Magnetic steel loses accuracy when it is squeezed, so the ring core of a current transformer needs a shell between it and its winding, open in the middle so that the core can be put in. The core has radii of 24 and 31.5 mm and is 20 mm long; over the shell go 100 turns of enamelled wire, 1.5 mm across, which with their bow and tape build up 3.8 mm in the bore and must still pass over a tube of 17.8 mm radius on the same axis. The case is dry and warm, and 120,000 halves are needed a year.

The bore decides the wall. The wire and tape take 3.8 mm, so an inner radius of 22.5 mm leaves 18.7 mm, 0.9 mm clear of the tube. Between 22.5 and the core's 24 mm I have 1.5 mm: 1.1 mm of wall and 0.4 mm of play, so that winding pressure stops at the plastic.

Each half is a ring-shaped trough, 33 mm in outer radius and 11.5 mm high, and two identical ones meet at the core's middle. Flame-retardant polyamide is tough enough for a thin wall under tight wire, and injection moulding forms it in a plain two-part tool. Draft is only 0.6°, because more would use up the play: at the trough's floor about 0.3 mm a side is left. The outer edges are rounded to 1.5 mm so that they don't cut into the enamel.

The model, in OpenSCAD:

```openscad
// Core cup. Its edges are rounded for the wire.

$fn = 180;

THIN_DRAFT = 0.6;
CORE_IN = 24;
CORE_OUT = 31.5;
CORE_W = 20;
CUP_T = 1.1;
CUP_PLAY = 0.4;
CUP_R = 1.5;
CUP_IN = CORE_IN - CUP_T - CUP_PLAY;
CUP_OUT = CORE_OUT + CUP_T + CUP_PLAY;
CUP_H = CORE_W / 2 + CUP_T + CUP_PLAY;

// Drafted section with rounded top corners; it runs on below z = 0
module section(inset) {
    r = CUP_R - inset;
    low = -2 * CUP_R;
    high = CUP_H - inset;
    half = (CUP_OUT - CUP_IN) / 2 - inset;
    half_low = half - low * tan(THIN_DRAFT);
    half_high = half - high * tan(THIN_DRAFT);

    translate([(CUP_IN + CUP_OUT) / 2, 0])
        offset(r = r) offset(delta = -r)
            polygon([
                [-half_low, low],
                [half_low, low],
                [half_high, high],
                [-half_high, high]
            ]);
}

rotate_extrude()
    intersection() {
        difference() {
            section(0);
            section(CUP_T);
        }
        // Flat, open foot at z = 0
        square([CUP_OUT + 1, CUP_H + 1]);
    }
```
